- Number a year: 200, one for each outer wing panel of a drone.
- Job: keep the wing's section and pass the lift of its bay, about 55 N at 3.8 g, into the spar tube.
- Section here: leading edge y = -81, trailing edge y = 241, 12% thick, 1.5% camber, under 1 mm skins.
- Spar tube: 22 mm outside, centre at y = 40, z = 5 above the chord plane; bonded.
- A 3 mm web crosses at y = -30, swept 5.5° from square. It is slotted from above down to z = 2.9.
- A formed strip occupies the first 13 mm of the nose.
- A servo lead with its plug passes behind the tube, at about y = 84.
- Mass far out on the wing matters.

The load is small: 55 N on a 22 mm tube through 3 mm of wood is under 1 MPa. Stiffness in handling and low mass decide, so it is 3 mm plywood, laser cut.

The outline leaves 1.1 mm for skin and glue and ends at 92% of the chord. The nose is cut 14 mm back for the strip.

The web crosses at an angle, so a slot of its bare thickness would jam. Across 3 mm of rib, 5.5° shifts it by 0.3 mm; the slot is 3.5 mm wide. It rises to z = 3 and interlocks with the web's own slot.

The tube hole has 0.1 mm of glue all round and about 7 mm of wood above and below. Three windows take out what does little work: 36 × 18, 52 × 18 and 46 × 11 mm. The middle one lies at y = 85 and passes the servo lead.

CAD program (CadQuery, mm):

```python
"""Outer rib A."""

import math
import cadquery as cq

UPPER, LOWER = 1, -1
BOND = 0.1  # glue line
PLY = 3
ROOT_X = 120
SEAM_X = 583
TIP_X = 1530
PLANFORM = [(ROOT_X, -162, 229), (SEAM_X, -101, 241), (TIP_X, 20, 243)]  # x, leading edge, trailing edge
WING_THICK, WING_CAMBER = 0.12, 0.02  # the camber line peaks at 0.77 of this factor, 1.5% of the chord
SKIN = 1
TRAILING = 0.7  # half thickness of a trailing edge
OUTER_WEB_Y, OUTER_WEB_SWEEP = -45, 5.5
OUTER_TUBE = (40, 5, 22)  # sleeve: y, z, diameter
CUFF_DEEP = 13


def wing_foil(x):
    """Leading edge, trailing edge, thickness and camber of the wing at x."""
    (x0, le0, te0), (x1, le1, te1) = PLANFORM[:2] if x < SEAM_X else PLANFORM[1:]
    t = (x - x0) / (x1 - x0)
    return le0 + (le1 - le0) * t, te0 + (te1 - te0) * t, WING_THICK, WING_CAMBER


def foil_point(foil, face, root, wall=0.0):
    """(y, z) on the upper (face 1) or lower side of a four-digit section, at the square root of its chord's share."""
    le, te, thick, camber = foil

    def outside(q):
        s = q * q
        half = 5 * thick * (te - le) * (0.2969 * q - 0.126 * s - 0.3516 * s ** 2 + 0.2843 * s ** 3 - 0.1036 * s ** 4) + TRAILING * s
        return cq.Vector(le + (te - le) * s, 4 * camber * (te - le) * s * (1 - s) * (1 - s / 2) + face * half)

    way = (outside(root + 1e-6) - outside(root)).normalized()
    spot = outside(root) + cq.Vector(way.y, -way.x) * (wall * face)
    return spot.x, spot.y


def foil_z(foil, face, y):
    return foil_point(foil, face, math.sqrt((y - foil[0]) / (foil[1] - foil[0])))[1]


def foil_side(foil, face, wall, end):
    """Points along one side of the section, from the leading edge to a share of its chord."""
    points = [foil_point(foil, face, math.sqrt(end) * k / 14, wall) for k in range(1, 15)]
    return [(foil[0] + wall, 0), *points]


def camber_z(x, y):
    return (foil_z(wing_foil(x), UPPER, y) + foil_z(wing_foil(x), LOWER, y)) / 2


x = 740
windows = [(-2, 36, 18), (85, 52, 18), (150, 46, 11)]  # y, length, height
web_y = OUTER_WEB_Y + (x - SEAM_X) * math.tan(math.radians(OUTER_WEB_SWEEP))

# the inside of the wing at the smaller face of the rib
upper, lower = (foil_side(wing_foil(x + PLY / 2), face, SKIN + BOND, 0.92) for face in (UPPER, LOWER))
rib = (
    cq.Workplane("YZ")
    .spline(upper, parameters=list(range(15)))
    .lineTo(*lower[-1])
    .spline(lower[::-1], parameters=list(range(15)))
    .close()
    .extrude(PLY / 2, both=True)
)

# tube
y, z, d = OUTER_TUBE
rib = rib.cut(cq.Workplane("YZ").center(y, z).circle(d / 2 + BOND).extrude(PLY, both=True))

for y, long, high in windows:
    rib = rib.cut(cq.Workplane("YZ").center(y, camber_z(x, y)).slot2D(long, high).extrude(PLY, both=True))

# half lap for the web
rib = rib.cut(cq.Workplane("YZ").center(web_y, PLY - 20).rect(PLY + 0.5, 40).extrude(PLY, both=True))

# the nose gives way to the leading edge cuff
rib = rib.cut(cq.Workplane("YZ").center(wing_foil(x)[0], 0).rect(2 * (CUFF_DEEP + 1), 80).extrude(PLY, both=True))

result = rib
```
